A drone's frame has two flat deck plates, 3 mm thick and 64 mm apart. Near each corner we need a piece that ties them together and gives the canopy a fixing point.

Take the top face of the lower plate as zero height. One M5 x 12 screw comes through each plate, both on the same vertical axis. The canopy's M4 x 16 screw enters from outside. Its head seats on the skin 17.9 mm outboard of that axis and 21 mm up, and the screw slopes down 4° as it goes in. Behind the 2.5 mm skin sits a rubber buffer, 14 mm across and 5.4 mm thick when squeezed, which must rest fully on your part.

The canopy weighs about 1.7 kg, so a 3 g landing puts some 13 N on each fixing. It gets wet. We build 400 a year.

The loads are small, so the screws and the buffer set the size. I saw 20 x 15 mm blanks from 6061 bar, 64 mm long, and drill and tap them in a jig. Nothing needs milling.

The outer face lies 10 mm from the axis, which leaves the 7.9 mm that skin and squeezed buffer need. At 15 mm wide it carries the whole 14 mm buffer.

Each end has an M5 thread 11 mm deep. The plate screws reach in 9 mm, so they don't bottom. The M4 hole starts 20.4 mm up, follows the screw's 4° slope and is 12 mm deep. The screw uses about 8 mm of it. The hole stays well above the lower M5 thread and leaves 8 mm of metal behind it. Anodising, masked at the threads, deals with the wet.

CAD program (build123d, mm):

```python
"""Post."""

import math
from build123d import *

ARM_Z = 565
PLATE_GAP = 64
LOWER_TOP = ARM_Z - PLATE_GAP / 2
POST_L, POST_W, POST_SCREW_Z = 20, 15, 554
BUFFER_T = 6
BUFFER_SQUEEZE = 0.3
TAP_DEPTH = 11
CANOPY_Z = 522
CANOPY_WALL = 2.5
CANOPY_DRAFT = 4
CANOPY_CORNERS = [(252, 274), (124, 435)]
UP = (Align.CENTER, Align.CENTER, Align.MIN)
QUARTERS = [(1, 1), (-1, 1), (-1, -1), (1, -1)]


def rod(d, start, way, length):
    return Solid.make_cylinder(d / 2, length, Plane(start, z_dir=way))


def corner_wall(sx, sy):
    """The middle of the foot of a canopy's corner wall, x pointing out."""
    (x0, y0), (x1, y1) = CANOPY_CORNERS
    return Pos(sx * (x0 + x1) / 2, sy * (y0 + y1) / 2, 0) * Rot(0, 0, math.degrees(math.atan2(sy * (x0 - x1), sx * (y1 - y0))))


WALL_LEAN = (POST_SCREW_Z - CANOPY_Z) * math.tan(math.radians(CANOPY_DRAFT))
POST_BACK = WALL_LEAN + CANOPY_WALL + BUFFER_T + POST_L / 2 - 2 * BUFFER_SQUEEZE
POSTS = [corner_wall(*q) * Pos(-POST_BACK, 0, LOWER_TOP) for q in QUARTERS]
CANOPY_SCREWS = [corner_wall(*q) * Pos(-WALL_LEAN, 0, POST_SCREW_Z) * Rot(0, 90 - CANOPY_DRAFT, 0) for q in QUARTERS]


def post_hole():
    """Mouth and direction of the canopy screw's hole in a post."""
    screw = POSTS[0].inverse() * CANOPY_SCREWS[0]
    way = -Plane(screw).z_dir
    return screw.position + way * ((POST_L / 2 - screw.position.X) / way.X), way


mouth, way = post_hole()
with BuildPart() as post:
    Box(POST_L, POST_W, PLATE_GAP, align=UP)
    add(rod(5, (0, 0, 0), (0, 0, 1), TAP_DEPTH), mode=Mode.SUBTRACT)
    add(rod(5, (0, 0, PLATE_GAP), (0, 0, -1), TAP_DEPTH), mode=Mode.SUBTRACT)
    add(rod(4, mouth - way, way, 13), mode=Mode.SUBTRACT)

result = post.part
```
